- Job: frame that carries a drone's survey camera between two tilt pivots, open at the bottom.
- Datum: the tilt axis where it crosses the frame's middle; x along the axis, z up.
- Pivots: at each side a split clamp, 40 mm long and centred on z = 0, grips an upright round member 15 mm across at x = ±117.5.
- A third such clamp, at x = 0, grips a level member at z = 135.
- Bottom bar: two sockets 15.2 mm across at x = ±117.5, from z = -107 down to -122, each with a 3 mm cross pin along y at z = -114.5.
- Camera inside: x = ±100, z = -81 to 107.
- A 2 mm sensor lead enters from the left pivot at z = 0 and leaves at the bottom of that side.
- Load: 5 kg at any roll up to 45°. The camera's aim must not shift.
- Outdoors; 60 a year.

The clamps ask for a round 15 mm member and the lead for a hollow one, so a single bent tube does the job without joints. I take 6061 with a 1.5 mm wall, bend it in temper T4 over a mandrel, then age it to strength. The two bends have a 30 mm radius, twice the diameter, and leave the camera's upper corners free. The uprights clear its sides by 10 mm.

At 45° of roll, 35 N acts across the frame. If it all hangs on the bottom bar, each side takes 17 N at 107 mm, or 1.9 N m. With a modulus of 196 mm³ that is about 10 MPa, or 16 MPa across the lead's hole, and each side bends by less than 0.1 mm.

Cross holes of 3 mm take the pins. A 7 mm hole in the outer wall of the left side, level with the pivot, lets the lead in.

The model, in build123d:

```python
"""Hoop."""

from build123d import *

PIN_D = 3  # ISO 8752 spring pins through the tubes
HOOP_D, HOOP_WALL, HOOP_BEND, HOOP_X, HOOP_TOP = 15, 1.5, 30, 117.5, 135
BAR_TOP = -107
BAR_SOCKET = 15
GYRO_WAY = 7
BASE = (Align.CENTER, Align.CENTER, Align.MIN)


def facing(origin, normal):
    return Plane(origin, z_dir=normal).location


HOOP = [(-HOOP_X, 0, BAR_TOP - BAR_SOCKET), (-HOOP_X, 0, HOOP_TOP), (HOOP_X, 0, HOOP_TOP), (HOOP_X, 0, BAR_TOP - BAR_SOCKET)]
HOOP_HOLES = [((x, 0, BAR_TOP - BAR_SOCKET / 2), (0, 1, 0), PIN_D, True) for x in (-HOOP_X, HOOP_X)] + [((-HOOP_X, 0, 0), (-1, 0, 0), GYRO_WAY, False)]
corners = HOOP
d = HOOP_D
wall = HOOP_WALL
radius = HOOP_BEND
holes = HOOP_HOLES

with BuildPart() as part:
    with BuildLine() as path:
        FilletPolyline(*corners, radius=radius)
    with BuildSketch(Plane(corners[0], z_dir=Vector(corners[1]) - Vector(corners[0]))):
        Circle(d / 2)
        Circle(d / 2 - wall, mode=Mode.SUBTRACT)
    sweep(path=path.wire())
    for point, direction, hole, both in holes:
        with Locations(facing(point, direction)):
            Cylinder(hole / 2, d + 2, align=Align.CENTER if both else BASE, mode=Mode.SUBTRACT)

result = part.part
```
